- Job: a cross member of a welded steel bench frame. It carries a machine's work plate from above and half of a control cabinet from below.
- It runs between two rails whose facing sides are 840 mm apart. Datum: the front rail's inner face.
- A desk board lies on its top; the cabinet's roof lies 25 mm below that.
- Three round threaded bosses, 18 mm across and 25 mm long, are welded in at 100, 350 and 560 mm, flush above and below. The work plate's screws pull on them.
- The cabinet hangs on M6 screws with 17 mm washers at 170 and 620 mm. They go in from above, through 25 mm holes in the desk board, and must float 2.5 mm each way.
- Load: 1,000 N spread along the length.
- Indoors, in a workshop.
- 40 a year.

The height is given, 25 mm, so the width has to supply strength and room for the holes. A 50 × 25 mm tube with 2 mm walls, in S235, is sawn square to 840 mm and welded between the rails.

Each boss passes through 18.2 mm holes in both walls. Their rims are chamfered 1.4 mm, so the weld bead lies in the chamfer and can be dressed flush; the desk and the roof need flat faces.

For the cabinet, the upper wall has 25 mm holes that let washer and screw head through. The lower wall has 11 mm holes: 6 mm of screw plus 2.5 mm of float each way.

The worst section is at the middle boss, at 350 mm, where the moment is 1.19 × 350 × 490 / 2 = 102 N m. Even with the boss holes counted as empty, about 1,430 mm³ is left. That gives 71 MPa, far below the 235 MPa yield.

The part in CadQuery (millimetres):

```python
"""Plate bearer: it runs along z from the front rail's inner face, and +x is up. The holes' Ys count from the bench's front, 30 mm ahead of that face."""

import cadquery as cq

TUBE_WALL = 2
TUBE_R = 4
RAIL_W, RAIL_H = 50, 25
FRONT_RAIL_Y, REAR_RAIL_Y = 5, 870
BEARER_L = REAR_RAIL_Y - FRONT_RAIL_Y - RAIL_H
BEARER_HOLE_YS = (130, 380, 590)
CABINET_BOLT_YS = (200, 650)
FLOAT = 2.5
ACCESS_D = 25
BOSS_D = 18


def box_tube(w, h, length):
    """Steel tube along z."""
    bore = (
        cq.Workplane("XY")
        .box(w - 2 * TUBE_WALL, h - 2 * TUBE_WALL, length, centered=(True, True, False))
        .edges("|Z")
        .fillet(TUBE_R - TUBE_WALL)
    )
    return (
        cq.Workplane("XY")
        .box(w, h, length, centered=(True, True, False))
        .edges("|Z")
        .fillet(TUBE_R)
        .cut(bore)
    )


def make_plate_bearer(weld=1.4):
    """weld: the chamfer that takes a boss's bead."""
    upper = cq.Workplane("YZ", origin=(RAIL_H / 2, 0, 0))
    lower = cq.Workplane("ZY", origin=(-RAIL_H / 2, 0, 0))
    boss_zs = [y - FRONT_RAIL_Y - RAIL_H for y in BEARER_HOLE_YS]
    bolt_zs = [y - FRONT_RAIL_Y - RAIL_H for y in CABINET_BOLT_YS]
    d = BOSS_D + 0.2
    depth = RAIL_H / 2  # through one wall only

    return (
        box_tube(RAIL_H, RAIL_W, BEARER_L)
        .copyWorkplane(upper)
        .pushPoints([(0, z) for z in boss_zs])
        .cskHole(d, d + 2 * weld, 90, depth)
        .copyWorkplane(upper)
        .pushPoints([(0, z) for z in bolt_zs])
        .hole(ACCESS_D, depth)
        .copyWorkplane(lower)
        .pushPoints([(z, 0) for z in boss_zs])
        .cskHole(d, d + 2 * weld, 90, depth)
        .copyWorkplane(lower)
        .pushPoints([(z, 0) for z in bolt_zs])
        .hole(6 + 2 * FLOAT, depth)
    )


result = make_plate_bearer()
```
